Four supports hold up the outer edges of the deck beams on a mobile robot, close to the posts of a loaded rack. Each stands on a 6 mm aluminium plate and reaches the underside of a 3 mm steel flange 83 mm above it, with a clearance hole for an M4 screw on the same vertical axis in both sheets. The worst load is 1 kN down, or 200 N up when someone pushes the rack. The space is dry and enclosed; production needs 1,200 a year.

This is a short strut that must also hold in tension, so it takes a screw at each end. A 10 mm round bar of free-cutting steel is faced to 83 mm, then drilled and tapped M4 at both ends. Nothing else needs machining, and zinc plating is enough in a dry space.

The weakest section is at the threads: 78.5 − 12.6 = 66 mm², so 1 kN gives 15 MPa. Buckling is no concern at a length of about eight diameters. The diameter leaves a 3 mm wall round the thread and a flat seat on the aluminium.

The threads are 12 mm deep, so 12 mm screws cannot bottom after passing through either sheet. Small chamfers of 0.5 mm keep burrs off the seats. Both ends are alike, so the bar cannot be fitted upside down.

The part in CadQuery (millimetres):

```python
"""Pillar."""

import cadquery as cq

THIN = 2
SHEET = 3
WALL = 3
SHELL_Z = 323
TOP_Z = SHELL_Z - WALL
SPACER_D = 10
SPACER_THREAD_DEPTH = 12
DECK_TOP = 408
BEAM_TOP = DECK_TOP - THIN

PILLAR_L = BEAM_TOP - SHEET - TOP_Z
length = PILLAR_L

bar = (
    cq.Workplane("XY")
    .circle(SPACER_D / 2)
    .extrude(length)
    .edges("%CIRCLE")
    .chamfer(0.5)
    .faces(">Z")
    .workplane(origin=(0, 0, length))
    .hole(4, SPACER_THREAD_DEPTH)
    .faces("<Z")
    .workplane(origin=(0, 0, 0))
    .hole(4, SPACER_THREAD_DEPTH)
)

result = bar
```
